- Closes the opening in front of the lens in a small drone's tilting camera drum.
- Datum: the drum's axis.
- Drum: outside radius 18 mm, inside radius about 16.4 mm at the opening.
- Opening: a slot with round ends, cut straight in along the lens's line of sight, 18.6 mm straight across the drum and 11 mm along the axis.
- Lens: its barrel 9.5 mm across, with a 7.2 mm mouth round the glass, its front 14.6 mm from the axis, centred on the slot, looking straight out.
- The outside should continue the drum's surface, and the window must not come out if it is knocked or its bond weakens.
- It is put in before the camera, from the drum's open end.
- Dry outdoor use in sun, 0 to 40 °C.
- 20,000 a year.

The window has to be clear, tough and curved, so it is moulded in tinted polycarbonate, of a UV-stabilised grade because the plain one yellows in the sun.

- A plug, 18.4 × 10.7 mm at its foot, fills the slot with 0.1 to 0.18 mm of play a side and ends at 18 mm radius, flush with the drum.
- Behind it a flange, 1.1 mm wider all round, is bonded to the inside of the drum. It can't pass the slot, so the window can't fall outward. Its curve follows the drum, with a thin gap for adhesive.
- A recess behind the pane, 16.2 × 8.5 mm, leaves 1.2 mm in front of the lens's 7.2 mm mouth. Both faces curve about the drum's axis, so the thickness is even over the recess. Without the recess the plug and flange would make a block 2.75 mm thick, which would sink as it cools.
- The pane's inner face is 2.2 mm ahead of the lens. The flange comes nearer: on two sides it overlaps the rim of the barrel by 0.48 mm, 0.5 mm ahead of it.
- The sides of the plug, flange and recess have 1° of draft, because straight ones would drag in the mould. All narrow outward, so the cavity draws off the plug and flange, and the core out of the recess. From its foot to its outer face the plug narrows by no more than 0.04 mm a side.

The model, in build123d:

```python
"""Pod window."""

from build123d import *

DRUM_R = 18
DRUM_BORE = 16.4
POD_SLOT = (10.8, 18.4)
DRAFT = 0.0175  # 1 degree, in mm a side for each mm of depth
FOOT_X = -13.5  # the plug's foot at its round ends, where POD_SLOT's sizes hold


def section(points):
    """Half the section of a round piece, from (radius, z) points."""
    return Face(Wire.make_polygon([(r, 0, z) for r, z in points]))


def pod_slot(grow, x0, x1):
    """The slot's shape, drafted so that it narrows outward."""
    ends = []
    for x in (x0, x1):
        more = 2 * (grow + DRAFT * (x - FOOT_X))
        with BuildSketch(Plane.YZ.offset(x)) as slot:
            SlotOverall(POD_SLOT[1] + more, POD_SLOT[0] + more)
        ends.append(slot.sketch.face().outer_wire())
    return Solid.make_loft(ends, ruled=True)


def sleeve(inner, outer):
    return Solid.revolve(section([(inner, -10), (outer, -10), (outer, 10), (inner, 10)]), 360, Axis.Z)
with BuildPart() as window:
    add(pod_slot(1.1, -DRUM_R - 1, -5) & sleeve(DRUM_BORE - 1.15, DRUM_BORE - 0.1))  # flange, bonded inside the drum
    add(pod_slot(0, -DRUM_R - 1, -5) & sleeve(DRUM_BORE - 0.2, DRUM_R))
    add(pod_slot(-1.1, -DRUM_R - 1, -5) & sleeve(DRUM_BORE - 2, DRUM_R - 1.2), mode=Mode.SUBTRACT)

result = window.part
```
